Design the body of a small shut-off valve for flavour and fragrance liquids at up to 1 bar.

- It sits on the front of a 6 mm plate with an 8.4 mm hole, 30 mm from its neighbours, and can be reached from both sides.
- A bought solenoid operator screws into its front: M10 × 1, 5.5 mm long, sealing under a 12 mm hexagon. Its plunger is 6.8 mm in diameter and ends in a soft 90° cone. When shut, the cone's 1.8 mm diameter lies 11.5 mm behind the sealing face, which is 14 mm in front of the plate.
- The feed comes from straight above, 5.5 mm in front of the plate: a 4 mm tube that ends 7 mm from the valve's axis, with an M6 nut whose thread starts 9.5 mm from it. Between the two, the tube's ferrule seals the joint: it tapers from 5 mm across at the nut to 4 mm at the tube's end.
- The outlet tube, with a 2.7 mm bore, pushes on from behind, from 16 to 11 mm behind the plate's front.
- 2,358 a year.

Everything but the inlet is round about one axis, so I turn the body from acetal bar. It cuts cleanly, and the soft plunger seals on it. At 2,358 a year I stay with turning, because the seat is then cut in the same chucking as the operator's thread and runs true to the plunger.

The body is 27 mm across and leaves 3 mm to its neighbour. Liquid enters a 9 mm chamber round the plunger and leaves through a 90° seat, which narrows from 2.8 to 1.8 mm. Pressure therefore helps to shut the valve.

A spigot threaded M8 × 1 passes through the plate and ends 10.5 mm behind its front, enough for a thin 4 mm nut. The hole is plain, so the body can be turned until its inlet points up before the nut is tightened. Behind the thread, a 3 mm stub stretches the 2.7 mm tube and holds it.

The inlet's last 1.5 mm taper from 4.6 to 4 mm to fit the ferrule. A straight 5 mm bore would clear it by at least 0.2 mm all round, and wouldn't seal. I have the M6 thread milled, so that no tap's lead cuts into the cone. It runs 1 mm deeper than the nut's thread, which leaves the nut room to press the ferrule home.

The model, in build123d:

```python
"""Valve body. The liquid comes in at the top, fills the chamber round the needle, and leaves by the seat and the stub behind the plate.
The spigot passes through the plate; the body is set with its inlet upright, and a nut from behind clamps it so."""

from build123d import *

VALVE_D, VALVE_H = 27, 14
VALVE_THREAD = 8
SPIGOT_L = 10.5
OUTLET_END = -16
OUTLET_D = 1.8
CHAMBER_D, CHAMBER_FLOOR, SEAT_D, INLET_D = 9, 3, 2.8, 2
INLET_Z, INLET_THREAD, INLET_THREAD_L, INLET_CONE, INLET_CONE_L = 5.5, 6, 5, (4.6, 4), 1.5  # a port for an M6 tube nut: a milled thread, then a cone that fits the ferrule
POLE_THREAD = 10
POLE_TAPPED = 7
NOZZLE_D = 3
Y = Vector(0, 1, 0)
Z = Vector(0, 0, 1)
CUT = Mode.SUBTRACT
STANDING = (Align.CENTER, Align.CENTER, Align.MIN)


def rods(d, starts, length, way=Z, mode=Mode.ADD):
    with Locations(*[Plane(start, z_dir=way) for start in starts]):
        Cylinder(d / 2, length, align=STANDING, mode=mode)


def holes(d, starts, depth, way=Z):
    rods(d, starts, depth, way, CUT)


def turned(profile, mode=Mode.ADD):
    """A body of revolution about z, from corners (radius, z)."""
    with BuildSketch(Plane.XZ) as half:
        Polygon(*profile, align=None)
    revolve(half.sketch, Axis.Z, mode=mode)


STUB_R, THREAD_LEAD = NOZZLE_D / 2, 0.7
SEAT_Z = CHAMBER_FLOOR - (SEAT_D - OUTLET_D) / 2  # the foot of the seat, a cone of 90 degrees

r, thread = VALVE_D / 2, VALVE_THREAD / 2
with BuildPart() as body:
    turned([(OUTLET_D / 2, OUTLET_END), (STUB_R, OUTLET_END), (STUB_R, -SPIGOT_L), (thread - THREAD_LEAD, -SPIGOT_L), (thread, THREAD_LEAD - SPIGOT_L), (thread, 0),
            (r, 0), (r, VALVE_H), (CHAMBER_D / 2, VALVE_H), (CHAMBER_D / 2, CHAMBER_FLOOR),
            (SEAT_D / 2, CHAMBER_FLOOR), (OUTLET_D / 2, SEAT_Z)])
    holes(POLE_THREAD, [(0, 0, VALVE_H)], POLE_TAPPED, -Z)
    for d, depth in ((INLET_THREAD, INLET_THREAD_L), (INLET_D, r)):
        holes(d, [(0, r, INLET_Z)], depth, -Y)
    with Locations(Plane((0, r - INLET_THREAD_L, INLET_Z), z_dir=-Y)):
        Cone(INLET_CONE[0] / 2, INLET_CONE[1] / 2, INLET_CONE_L, align=STANDING, mode=CUT)

result = body.part
```
